Two identical plates hold a pair of small motors, side by side and facing opposite ways, in a toy's housing. Datum for one plate: the output axis; u back, v up, z outward from the toy's middle.

- Its own motor at (7.8, 26): face at z 12.7, nose 6.15 x 1.7, a 1.7 mm key hole 6 below the axis. A 6.2 mm pinion starts at z 14.7.
- The other motor's tail at (-7.8, 26): 9.9 across, ending at z 14.6; its 2 mm shaft ends at z 15.9.
- Steel pins 2 x 12 at (-4.6, 24.5) and (2.5, 14.3), inner ends at z 15.5 and 16.7. Their gears bear at z 17.8 and 20.4. The housing's gear cover holds their outer ends, from z 23.5 and 26.1.
- The clutch's sleeve turns on the output axis at 118 rpm. It is 6.6 mm across at its gear, and tapers from 6.49 mm at z 16.5 to 6.43 mm at z 12.7.
- Housing: ribs leave z 14.5 to 16.7 at the edges, u ±16, v -16 to 36.4. Rivets need everything beyond u ±12 between v -9.3 and 17.3.
- At one of the plates a 1.6 mm USB lead runs up past the motor's nose, at u 13.3 and z 13.7 in that plate's own axes.

Tooth forces reach 12.5 N. Make 40,000 a year.

Everything that must keep its distance from a gear goes into one piece: both motor seats, both pins and the sleeve's bearing. Then the housing's tolerances have less effect on the meshes. The plate is 1.8 mm thick, between ribs that leave 2.2 mm, and is notched at both edges for the rivets.

I mould it in nylon, which takes press fits and runs well against a greased sleeve. Bosses carry the seats in to z 12.7, so the sleeve gets a bearing 3.8 mm long instead of 1.8. A 1.6 mm peg enters the motor's key hole and stops the can from turning.

The pins press into 1.95 mm bores and bottom on a floor, which fixes their height without a gauge. Their bosses are 3.6 mm across and end 0.1 mm below each gear's bearing face, so friction acts close to the axis. The first pin stands over the other motor's tail pocket, and 0.8 mm of floor remains between them.

CAD program (FreeCAD, mm):

```python
"""Gear carrier."""

import FreeCAD as App
import Part
from FreeCAD import Vector
from math import acos, atan2, cos, degrees, dist, radians, sin

SIDES = (1, -1)
PITCH, LAYER = 12, 6
LEAD_IN, MOUTH_BREAK = 0.3, 0.2
BODY_D = 36
WALL = 2
LOWER_PAD = (8.7, 35.3)
BAY_Z = (56, 110.7)
BAY_WALL = 1.5
OUTPUT_Z = 18
MODULE = 0.5
PINION_TEETH, WHEEL_TEETH, CLUTCH_TEETH = 10, 40, 48  # 76.8 : 1 in three stages
MOTOR_AT, SECOND_PIN_ANGLE = (7.8, 26), 80
MOTOR_NOSE = (6.15, 1.7)
MOTOR_TAIL = (9.9, 2.3)
MOTOR_Z, MOTOR_STUB_D = 12.7, 3.2
MOTOR_KEY_Y = -6
MOTOR_KEY_D = 1.7
CARRIER_Z, CARRIER_T, CARRIER_PLAY = 14.7, 1.8, 0.2
NOSE_BOSS_T, NOSE_FLAT_T = 1.8, 1.2  # the flat leaves an open channel for the USB lead
PIN_D = 2
PIN_Z = (15.5, 16.7)
THRUST_D = 3.6
RUN_PLAY = 0.2
PRESS = 0.05
FIRST_GEAR_Z = 16.9
SECOND_GEAR_Z = 19.5
GEAR_RECESS_H = 0.9
SLEEVE_D = 6.6


def polar(r, angle, about=(0, 0)):
    return about[0] + r * cos(radians(angle)), about[1] + r * sin(radians(angle))


def heading(a, b):
    return degrees(atan2(b[1] - a[1], b[0] - a[0]))


STAGE = MODULE * (PINION_TEETH + WHEEL_TEETH) / 2
SECOND_PIN = polar(MODULE * (PINION_TEETH + CLUTCH_TEETH) / 2, SECOND_PIN_ANGLE)
FIRST_PIN = polar(STAGE, heading(SECOND_PIN, MOTOR_AT) + degrees(acos(dist(SECOND_PIN, MOTOR_AT) / 2 / STAGE)), SECOND_PIN)


def span(x0, x1, y0, y1, z0, z1):
    """A block by its edges."""
    return Part.makeBox(abs(x1 - x0), abs(y1 - y0), z1 - z0, Vector(min(x0, x1), min(y0, y1), z0))


def disc(r, z0, z1, at=(0, 0)):
    return Part.makeCylinder(r, z1 - z0, Vector(*at, z0))


def blind_hole(d, deep, lead=LEAD_IN, out=1):
    """The room of a plain hole with a lead-in, in a face at z = 0."""
    return disc(d / 2, -deep, -lead).multiFuse([
        Part.makeCone(d / 2, d / 2 + lead, lead, Vector(0, 0, -lead)),
        disc(d / 2 + lead, 0, out),
    ])


def facing_down(shape, z, at=(0, 0)):
    place = App.Placement(Vector(*at, z), App.Rotation(Vector(1, 0, 0), 180))
    return shape.transformed(place.toMatrix())


def peg(d, high, lead=LEAD_IN):
    """A pin or spigot with a lead-in, standing on z = 0."""
    return disc(d / 2, 0, high - lead).fuse(Part.makeCone(d / 2, d / 2 - lead, lead, Vector(0, 0, high - lead)))


def make_gear_carrier():
    """Holds the nose of one motor and the tail of the other, both pins, and the inner bearing of the clutch.
    Each pin is pressed down to the floor of a boss, on which its gear rides."""
    wide, face = BODY_D / 2 - WALL - CARRIER_PLAY, CARRIER_Z + CARRIER_T
    other, nose, tail = (-MOTOR_AT[0], MOTOR_AT[1]), MOTOR_NOSE[0] / 2 + 0.05, MOTOR_TAIL[0] / 2 + 0.05
    key = (MOTOR_AT[0], MOTOR_AT[1] + MOTOR_KEY_Y)

    plate = span(-wide, wide, WALL + 2 * CARRIER_PLAY - OUTPUT_Z, BAY_Z[0] - BAY_WALL - 1.5 * CARRIER_PLAY - OUTPUT_Z, CARRIER_Z, face)
    for s in SIDES:  # room for the socket fields and their rivets
        plate = plate.cut(span(s * (BODY_D / 2 - LAYER), s * BODY_D, LOWER_PAD[0] - 0.4 - OUTPUT_Z, LOWER_PAD[1] + 0.4 - OUTPUT_Z, CARRIER_Z - 1, face + 1))
    plate = plate.makeFillet(0.8, [e for e in plate.Edges if e.BoundBox.ZLength > CARRIER_T / 2])

    flat = MOTOR_AT[0] + nose + NOSE_FLAT_T
    nose_boss = disc(nose + NOSE_BOSS_T, MOTOR_Z, CARRIER_Z, MOTOR_AT).cut(
        span(flat, flat + WALL, MOTOR_AT[1] - PITCH / 2, MOTOR_AT[1] + PITCH / 2, MOTOR_Z - 1, CARRIER_Z + 1))
    carrier = plate.multiFuse([
        nose_boss,
        disc(WALL, MOTOR_Z, CARRIER_Z, key),
        disc(tail + 1.2, MOTOR_Z, CARRIER_Z, other),
        disc(SLEEVE_D / 2 + 1.6, MOTOR_Z, CARRIER_Z),
    ]).removeSplitter()
    carrier = carrier.fuse(facing_down(peg(MOTOR_KEY_D - 0.1, 1.5), MOTOR_Z, key))  # keeps the motor from turning

    for at, z, foot in zip((FIRST_PIN, SECOND_PIN), (FIRST_GEAR_Z, SECOND_GEAR_Z), PIN_Z):
        top = z + GEAR_RECESS_H - RUN_PLAY / 2
        carrier = carrier.fuse(disc(THRUST_D / 2, face, top, at))
        carrier = carrier.cut(blind_hole(PIN_D - PRESS, top - foot, MOUTH_BREAK).translated(Vector(*at, top)))

    for at, d, deep in ((MOTOR_AT, 2 * nose, MOTOR_NOSE[1]), (other, 2 * tail, CARRIER_Z - MOTOR_Z)):
        carrier = carrier.cut(facing_down(blind_hole(d, deep), MOTOR_Z, at))
    for at, r in ((MOTOR_AT, nose + 0.45), (other, MOTOR_STUB_D / 2)):
        carrier = carrier.cut(disc(r, MOTOR_Z + MOTOR_NOSE[1], face, at))
    carrier = carrier.cut(blind_hole(SLEEVE_D + 0.1, LAYER).translated(Vector(0, 0, face)))
    return carrier.removeSplitter()


result = make_gear_carrier()
Part.show(result)
```
